The front of a slide's housing needs a cover that also holds the end-stop ring. Taking the screw axis in the housing's front face as datum: the housing is 30 mm square, centred 0.5 mm above the axis, with a 25 mm seat 3 mm deep and M2.5 threads on a 23 mm square about the housing's centre. A 14.92 mm push rod slides through and must not touch. The polyurethane ring, 21 mm outside, 15.8 mm inside and 5 mm thick, rests against the seat's floor and reaches 2 mm ahead of the face. A moving plate comes within 5 mm of the face. A falling load can put 500 N on the ring. Yearly need: 500.

The moving plate leaves 5 mm, so the cover is 4 mm thick with its screw heads sunk. I mill it in 6061-T6, cutting spigot and ring pocket in one holding so that they are concentric.

The spigot is 24.97 mm across and 1.5 mm long. The ring presses into a 20.8 mm pocket, 2 mm deep; behind that the bore opens to 22.5 mm, so the squeezed ring has room to bulge. The hole for the push rod is 15.6 mm, a gap of 0.34 mm all round. It keeps out coarse dirt without guiding the rod.

The 2 mm lip in front of the ring takes the blow: 500 / (π × 20.8 × 2) = 3.8 MPa in shear. Each of the four screws carries 125 N. Under each head 1.3 mm of plate remains, sheared at 125 / (π × 4.5 × 1.3) = 7 MPa.

The part in CadQuery (millimetres):

```python
"""End plate. Origin: on the screw axis, in the face that meets the housing; y up, z away from the housing."""

import cadquery as cq

AXIS_Z = 14.5  # height of the ball screw
WIDTH = 30
LEAD_IN = 0.3  # chamfer on bores and spigots
PILOT_PLAY = 0.03  # off a spigot
CLEAR = {2: 2.4, 2.5: 2.9, 3: 3.4}
SINK = {2.5: 5, 3: 6}  # counterbores
BODY_H = 30
BODY_EDGE = 0.5
FRONT_SEAT_D = 25
END_T, END_SPIGOT_L, END_SINK = 4, 1.5, 2.7
END_SCREW_PITCH = 23
END_LIP_D = 15.6  # a gap seal: it does not guide the push rod
BUMPER_POCKET_D, BUMPER_POCKET_L, BUMPER_ROOM_D = 20.8, 2, 22.5  # outside its pocket the ring has room to bulge


def grid(x, y, along, across):
    """The four corners of a hole pattern about x, y."""
    return [(x + i * along / 2, y + k * across / 2) for i in (-1, 1) for k in (-1, 1)]


END_HOLES = grid(0, BODY_H / 2 - AXIS_Z, END_SCREW_PITCH, END_SCREW_PITCH)

spigot = (
    cq.Workplane("XY")
    .circle((FRONT_SEAT_D - PILOT_PLAY) / 2)
    .extrude(-END_SPIGOT_L)
    .faces("<Z")
    .edges()
    .chamfer(LEAD_IN)
    .cut(cq.Workplane("XY").circle(BUMPER_ROOM_D / 2).extrude(-END_SPIGOT_L))
)

pocket = (
    cq.Workplane("XY")
    .circle(BUMPER_POCKET_D / 2)
    .extrude(BUMPER_POCKET_L)
    .union(cq.Workplane("XY").circle(END_LIP_D / 2).extrude(END_T))
)

plate = (
    cq.Workplane("XY")
    .center(0, BODY_H / 2 - AXIS_Z)
    .rect(WIDTH, BODY_H)
    .extrude(END_T)
    .edges("|Z")
    .fillet(BODY_EDGE)
    .cut(pocket)
    .faces("<Z")
    .edges("%CIRCLE")
    .edges(cq.selectors.RadiusNthSelector(-1))
    .chamfer(LEAD_IN)
    .union(spigot)
    .faces(">Z")
    .workplane(origin=(0, 0, END_T))
    .pushPoints(END_HOLES)
    .cboreHole(CLEAR[2.5], SINK[2.5], END_SINK)
)

result = plate
```
